- Closes the underside of the welded chassis tub of a 400 kg warehouse vehicle and stiffens it against twist.
- Positions are given ahead of the rear axle and from the centre line.
- Two upright skirts, 10 mm thick, have inner faces 340 mm either side of centre. They run from 131 to 519 mm ahead; their lower front corners are rounded 5 mm. Their lower edges lie 25 mm above the ground.
- Two bulkheads stand on this part across the full width, at 131 to 141 mm and 420 to 430 mm ahead.
- Front wheels sweep a circle of 138 mm radius about a point 620 mm ahead on the centre line.
- Bumper switches sit inside the skirts, ahead of the front bulkhead, and need cover from below. The bumper's moving parts start 42 mm above the ground.
- The finished weldment is washed before coating, and the wash has to run out.
- 300 a year.

The part has to close a box, join four plates and stay out of the front wheels' way. I laser-cut it from 10 mm S235, the thickness of the skirts, so the weld joins equal plates. Its top then lies 35 mm above the ground, 7 mm below the bumper's moving parts.

It is 680 mm wide and fits between the skirts. It runs forward to 514 mm, where the skirts' rounded corners begin, so the switches are covered on both sides. Between them a bay is cut back to 455 mm ahead. That leaves 165 − 138 = 27 mm to the wheels' sweep. The bay widens from 140 to 200 mm either side of centre toward the front.

Four 6 mm holes, 280 mm either side of centre and between the bulkheads, let the wash drain.

CAD program (CadQuery, mm):

```python
"""Floor plate. It shuts the tub, and runs on under the bumper's switches.

x = 0 on the rear axle, the front toward -x; z = 0 on the plate's underside, 25 above the ground.
"""

import cadquery as cq

SIDES = (-1, 1)  # left, right
PLATE = 10
HALF_WIDTH = 350
SKIRT_REAR, SKIRT_NOTCH = -131, (-519, 152)
TUB_HALF = HALF_WIDTH - PLATE
FLOOR_BAY = (-455, 140, 200)
FLOOR_DRAINS, DRAIN_D = [(x, side * 280) for x in (-400, -160) for side in SIDES], 6  # they empty the tub after the coater's wash

back, narrow, wide = FLOOR_BAY
right = [(SKIRT_REAR, TUB_HALF), (SKIRT_NOTCH[0] + PLATE / 2, TUB_HALF), (SKIRT_NOTCH[0] + PLATE / 2, wide), (back, narrow)]
floor = (
    cq.Workplane("XY")
    .polyline(right + [(x, -y) for x, y in reversed(right)])
    .close()
    .extrude(PLATE)
    .cut(cq.Workplane("XY").pushPoints(FLOOR_DRAINS).circle(DRAIN_D / 2).extrude(PLATE))
)

result = floor
```
